- The fixed pointer against which an operator reads whole degrees on a rotary table.
- Datum: the table's axis and the flat deck of the housing on which the part lies.
- Degree ring: turns at 205 mm radius; its 1° lines start 5 mm above the deck and rise up a sloping face.
- A raised land, 2 mm high, fills the deck out to 202 mm radius. The deck ends 250 mm behind the axis.
- Fixing point: one M6 thread, 10 mm deep, at 232 mm radius and 7.5° round from the reading line.
- The zero must be adjustable by at least 3° each way at service, without the pointer touching the ring.
- No working load; knocks, chips and coolant.
- Build rate: 40 a year.

A pointer is easy to read only if its mark ends where the scale's lines begin. The top of this one therefore falls at 14° towards the ring. At the tip, on 206 mm radius, it is 5.3 mm high, almost level with the foot of the lines and 1 mm clear of the ring.

The mark is a vee 0.6 mm wide, cut down the ramp to the tip. The tongue that carries it spans 6°.

The body lies to one side, over the screw, and is 8 mm thick. Its 6.6 mm slot follows the 232 mm radius and allows 4° each way. The slot alone does not keep the gap to the ring: the part can swing about its one screw, and at mid-slot about 1.4° of swing brings the tongue's far corner onto the ring. So the zero is set with a 1 mm strip of shim between ring and tongue. The tongue is held against it over its full width while the screw is tightened, and the strip is then drawn out.

At 40 a year it is milled from C45 on a carrier, which is then faced off. The inner corner has a 3.5 mm radius for the cutter. Ramp and mark are cut on an angle plate, and the part is blackened.

CAD program (OpenSCAD, mm):

```openscad
// Index.

$fn = 96;

RING_R = 205;
INDEX_R = [221, 244];
INDEX_SPAN = [-1, 18];
INDEX_SCREW = [232, 9.5];
INDEX_T = 8;
INDEX_MARK = 2;

INDEX_SLOPE = 14;
TONGUE_R = RING_R + 1;
TONGUE_END = 5;

RAMP_SIZE = [20, 28];
MARK_SPAN = [-14, -3];
MARK_DEPTH = 0.3;

STEPS = 48;  // segments per arc
eps = 0.01;

function polar(r, angle) = [r * cos(angle), r * sin(angle)];

function arc(r, start, end) =
    [for (i = [0:STEPS]) polar(r, start + (end - start) * i / STEPS)];

module arc_slot(r, span, width) {
    polygon(concat(
        arc(r + width / 2, span[0], span[1]),
        arc(r - width / 2, span[1], span[0])
    ));
    for (a = span)
        rotate(a) translate([r, 0]) circle(d = width);
}

module index_outline(corner = 3.5) {
    // the fillet between the tongue's side and the inner arc
    centre_r = INDEX_R[0] - corner;
    centre_a = TONGUE_END + asin(corner / centre_r);
    sweep = TONGUE_END - 90 - centre_a;

    rotate(-INDEX_MARK)
        polygon(concat(
            arc(INDEX_R[1], INDEX_SPAN[0], INDEX_SPAN[1]),
            arc(INDEX_R[0], INDEX_SPAN[1], centre_a),
            [for (i = [1:STEPS])
                polar(centre_r, centre_a) + polar(corner, centre_a + sweep * i / STEPS)],
            arc(TONGUE_R, TONGUE_END, INDEX_SPAN[0])
        ));
}

module index_slot() {
    arc_slot(INDEX_SCREW[0], [for (a = [-4, 4]) INDEX_SCREW[1] - INDEX_MARK + a], 6.6);
}

// the tongue falls to the degree ring
module index_ramp() {
    translate([INDEX_R[0] - 4, 0, INDEX_T])
        rotate([0, -INDEX_SLOPE, 0])
            children();
}

difference() {
    linear_extrude(INDEX_T) index_outline();

    translate([0, 0, -eps])
        linear_extrude(INDEX_T + 2 * eps) index_slot();

    index_ramp() {
        translate([-RAMP_SIZE[0], -RAMP_SIZE[1] / 2, 0])
            cube([RAMP_SIZE[0], RAMP_SIZE[1], 5]);

        translate([MARK_SPAN[0], 0, 0])
            rotate([90, 0, 90])
                linear_extrude(MARK_SPAN[1] - MARK_SPAN[0])
                    polygon([
                        [-MARK_DEPTH - eps, eps],
                        [0, -MARK_DEPTH],
                        [MARK_DEPTH + eps, eps]
                    ]);
    }
}
```
